Behind an underwater vehicle's motor housing, this piece carries the propeller shaft and ends the hull's taper. From the housing's aft face, which is 108 mm across, a 78 mm recess runs forward 3 mm and leads to a flooded can round the shaft's magnets; four M4 threads lie at radius 46. The 14 mm shaft turns at up to 1,800 rpm in two water-lubricated bushes, 18 mm outside and 18 long, with flanges of 24 x 2 that seat 3 mm forward and 90 mm aft of that face. The propeller's hub, 28 mm across, turns just behind and pushes forward with about 100 N. Sea water surrounds the piece inside and out and must reach bushes and can. Ten are made each year.

With water on both sides there is no pressure to hold, so the cap needs no seal, only alignment. I turn it from 6061-T6 bar in two chuckings. One 18 mm bore runs right through and lines up both bushes, with their flange seats 93 mm apart.

Outside it is a plain cone from 108 mm down to 35 mm, close to the hub's size. Its aft face is wide enough for the 24 mm bush flange, which bears on 169 mm² of it; 100 N is 0.6 MPa there. A 3 mm pilot centres it in the housing.

The four M4 heads sit in 8 mm counterbores sunk into the cone, on 12 mm of metal. Two 4 mm holes slant in from the flank to the bore between the bushes. On the way each meets a 4 mm hole from the front face, so the same inlets feed the can. One inlet lies at the top and the other at the bottom, so air leaves above as water enters below. With the upper one at the side instead, near the surface air would stay trapped in bore and can from 2 mm above the axis upward, and the tops of the bushes' inner ends would stay dry. The holes to the can lie at radius 23, where the upper one reaches the top of the can's 50 mm bore; at radius 18 it would leave air in the top 5 mm. The four screws would also let the cap go on a quarter turn out, so the fitter checks that an inlet is on top.

The model, in OpenSCAD:

```openscad
// Tail cap. x runs forward along the shaft and z up; the housing's aft face lies at x = 128. Angles count from the top.

$fn = 96;

EPS = 0.01;
FORE = 1;
AFT = -1;
DIAGONALS = [45, 135, 225, 315];
CLEAR = 4.5;  // M4, ISO 273 medium
COUNTERBORE = 8;
LEAD = 0.5;  // lead-in chamfer
CAP_X = 38;
CAP_R = 17.5;
HOUSING_X = 128;
HOUSING_R = 54;
CAP_SCREW_R = 46;
CAP_SCREW_X = 116;
PILOT_R = 39;
PILOT_L = 3;
WATER_X = 90;
WATER_D = 4;
WATER_DEPTH = 35;
WATER_WAY_R = 23;
WATER_WAY_L = 35;
WATER_ANGLES = [0, 180];  // the top pair lets the air out of bore and can
WET_BUSH_D = 18;

CAN_X = HOUSING_X + PILOT_L;
CAP_SLOPE = atan2(HOUSING_R - CAP_R, HOUSING_X - CAP_X);

module radial(x, angle, r) {
    rotate([angle, 0, 0]) translate([x, 0, r]) children();
}

module axial(x, r, angles, way) {
    for (angle = angles)
        radial(x, angle, r) rotate([0, 90 * way, 0]) children();
}

module hole(d, depth, above = EPS) {
    translate([0, 0, -depth]) cylinder(d = d, h = depth + above);
}

// Clearance hole under a counterbore, whose floor is at z = 0.
module screw_hole(depth, above) {
    hole(CLEAR, depth + EPS);
    hole(COUNTERBORE, 0, above);
}

BUSH_SEAT_R = WET_BUSH_D / 2;

// [radius, x]
TAIL_CAP = [
    [BUSH_SEAT_R + LEAD, CAP_X],
    [CAP_R, CAP_X],
    [HOUSING_R, HOUSING_X],
    [PILOT_R - 0.02, HOUSING_X],
    [PILOT_R - 0.02, CAN_X - LEAD],
    [PILOT_R - 0.02 - LEAD, CAN_X],
    [BUSH_SEAT_R + LEAD, CAN_X],
    [BUSH_SEAT_R, CAN_X - LEAD],
    [BUSH_SEAT_R, CAP_X + LEAD]
];

difference() {
    rotate([0, 90, 0]) rotate_extrude($fn = 192) polygon(TAIL_CAP);

    axial(CAP_SCREW_X, CAP_SCREW_R, DIAGONALS, AFT)
        screw_hole(HOUSING_X - CAP_SCREW_X, 40);

    // feed water to the bushes and the can
    for (angle = WATER_ANGLES)
        radial(WATER_X, angle, CAP_R + (WATER_X - CAP_X) * tan(CAP_SLOPE))
            rotate([0, -CAP_SLOPE, 0]) hole(WATER_D, WATER_DEPTH, 2);
    axial(CAN_X, WATER_WAY_R, WATER_ANGLES, FORE)
        hole(WATER_D, WATER_WAY_L);
}
```
